Job: turn a drone's rotor shaft at 7,000 rpm from a motor that runs at 34,200 rpm. Peak torque at the rotor is 7 mN m.

All heights go down from the underside of the shaft's lower bush. The motor's brass pinion has 9 teeth, module 0.3, 20°, with a profile shift of +0.35. Its axis is 7.95 mm from the shaft, and its teeth run from 0.7 to 3.7 mm down.

The shaft ends in a knurl, 1.8 mm over its crests, from 0.4 to 4.3 mm down. Just above the knurl it widens to 1.97 mm. The rotor pulls the shaft up with 0.7 N, and your part must pass that to the bush, which is 4 mm across with a 2 mm bore. Leave 0.1 mm of play there.

The slightly dusty housing gives 7.1 mm of radius and 4.8 mm of depth. We fit 400,000 a year.

The speeds ask for 4.9 to 1, and the centre distance for 2 x 7.95 / 0.3 = 53 teeth in all, so this gear has 44. A shift of -0.35 answers the pinion's and keeps the centre distance. It is 13.6 mm across, 0.3 mm clear of the housing.

Acetal runs on brass with little grease, and moulding forms teeth and bore in one shot. The tooth load is 7 / 6.6 = 1.1 N, small enough for a face of 2 mm. That face lies 0.5 mm inside the pinion's at both ends, so end play never uncovers a tooth. The web is thinned to 1 mm, which keeps the thick middle from sinking.

The bore is 1.72 mm, 0.08 mm tight on the knurl. A 3.8 mm hub reaches up to 0.1 mm from the bush and carries the lift on its end face. That end is countersunk to clear the shaft's wider part.

CAD program (CadQuery, mm):

```python
"""Gear. z runs up along the shaft, and the underside of the lower bush lies at z = 9 (PLATE_Z)."""

import math
import cadquery as cq

MODULE = 0.3
GEAR_TEETH = 44
SHIFT = 0.35
BACKLASH = 0.08
GEAR_Z = 5.8
GEAR_FACE = 2
GEAR_HUB = 4.2
BUSH_OD = 4
PLATE_Z = 9
SHAFT_END = 4.7
KNURL_D = 1.8
KNURL_TOP = 8.6
END_PLAY = 0.2


def tan(degrees):
    return math.tan(math.radians(degrees))


def peg(d, z0, z1, draft):
    """A cone on the shaft axis, d across at z0, narrowing toward z1."""
    length = abs(z1 - z0)
    return cq.Solid.makeCone(d / 2, d / 2 - length * tan(draft), length, cq.Vector(0, 0, z0), cq.Vector(0, 0, math.copysign(1, z1 - z0)))


def teeth(plane, count, shift, thinner):
    """Involute outline, 20 degrees, with a tooth on +x."""
    pitch, angle = MODULE * count / 2, math.radians(20)
    base, tip, root = pitch * math.cos(angle), pitch + MODULE * (1 + shift), pitch - MODULE * (1.25 - shift)
    involute = lambda r: math.tan(math.acos(min(base / r, 1))) - math.acos(min(base / r, 1))
    half = lambda r: (MODULE * (math.pi / 2 + 2 * shift * math.tan(angle)) - thinner) / (2 * pitch) + involute(pitch) - involute(r)
    at = lambda r, a: (r * math.cos(a), r * math.sin(a))
    radii = (root, (root + tip) / 2, tip)
    outline = plane
    for k in range(count):
        middle = 2 * math.pi * k / count
        rising, falling = [at(r, middle - half(r)) for r in radii], [at(r, middle + half(r)) for r in reversed(radii)]
        outline = outline.lineTo(*rising[0]) if k else outline.moveTo(*rising[0])
        outline = outline.threePointArc(*rising[1:]).lineTo(*falling[0]).threePointArc(*falling[1:])
    return outline.close()


gear = teeth(cq.Workplane("XY", origin=(0, 0, GEAR_Z)), GEAR_TEETH, -SHIFT, BACKLASH / 2).extrude(GEAR_FACE)
gear = gear.cut(cq.Workplane(obj=peg(10, GEAR_Z, GEAR_Z + 0.5, 10)))
gear = gear.cut(cq.Workplane(obj=peg(10, GEAR_Z + GEAR_FACE, GEAR_Z + GEAR_FACE - 0.5, 10)))

hub = (
    cq.Workplane("XY", origin=(0, 0, SHAFT_END))
    .circle(GEAR_HUB / 2)
    .extrude(GEAR_Z + 1 - SHAFT_END)
)
# passes the lift to the lower bush
collar = (
    cq.Workplane("XY", origin=(0, 0, GEAR_Z + 1))
    .circle((BUSH_OD - 0.2) / 2)
    .extrude(PLATE_Z - END_PLAY / 2 - (GEAR_Z + 1))
)
gear = gear.union(hub).union(collar)

bore = (
    cq.Workplane("XY", origin=(0, 0, SHAFT_END))
    .circle((KNURL_D - 0.08) / 2)
    .extrude(PLATE_Z - SHAFT_END)
)
gear = gear.cut(bore)
gear = gear.cut(cq.Workplane(obj=peg(KNURL_D + 0.4, PLATE_Z - END_PLAY / 2, KNURL_TOP - 0.1, 31)))

result = gear
```
